- Joins a folding handrail to its fixed post on the deck of a mining loader. The rail lies flat for low tunnels and stands upright for work on deck.
- Post: steel tube, 33.7 mm outside; the hinge sits on its top or against its side.
- Rail: U of the same tube, with solid-filled ends. Each leg lies against the hinge's face and has two holes for M10 bolts, 20 and 60 mm from its end.
- Both positions must be locked by those same two bolts, 60 mm long.
- Load: a person leaning with 1 kN on the upright rail, up to 535 mm above its lower bolt, possibly all on one leg.
- Outdoors-like conditions: mud, washing, vibration.
- 480 a year.

Two bolts 40 mm apart can hold the leg either way if the hinge offers a square of four threads. The lower pair holds the rail flat. Move one bolt to the hole above the other, and the rail stands.

So the part is a plain block of S355, cut from 40 mm plate, 76 mm square, with four M10 threads on a 40 mm square. It needs no moving piece of its own.

The leaning person gives 1 kN × 535 mm / 40 mm = 13.4 kN on the upper bolt, and about 12.4 kN on the lower. On 58 mm² the larger is 230 MPa in shear, which a class 10.9 bolt bears. After the 33.7 mm tube, 26 mm of the bolt is left for the thread, more than twice its diameter; the 40 mm plate holds all of it and leaves a broad edge to weld to the post. The corners are rounded to 15 mm, as hands will grip here.

The model, in FreeCAD:

```python
"""Rail hinge."""

import FreeCAD as App
import Part
from FreeCAD import Vector

HINGE_T = 40
HINGE_H = 76
FOLD_PITCH = 40


def pattern(centre, du, dv):
    return [(centre[0] + u, centre[1] + v) for u in (-du, du) for v in (-dv, dv)]


p = Part.makeBox(HINGE_H, HINGE_T, HINGE_H, Vector(-HINGE_H / 2, -HINGE_T / 2, -HINGE_H / 2))
p = p.makeFillet(15, [e for e in p.Edges if e.BoundBox.YLength > HINGE_T / 2])

holes = [
    Part.makeCylinder(10 / 2, HINGE_T + 2, Vector(x, -HINGE_T / 2 - 1, z), Vector(0, 1, 0))
    for x, z in pattern((0, 0), FOLD_PITCH / 2, FOLD_PITCH / 2)
]
p = p.cut(holes)

result = p
Part.show(result)
```
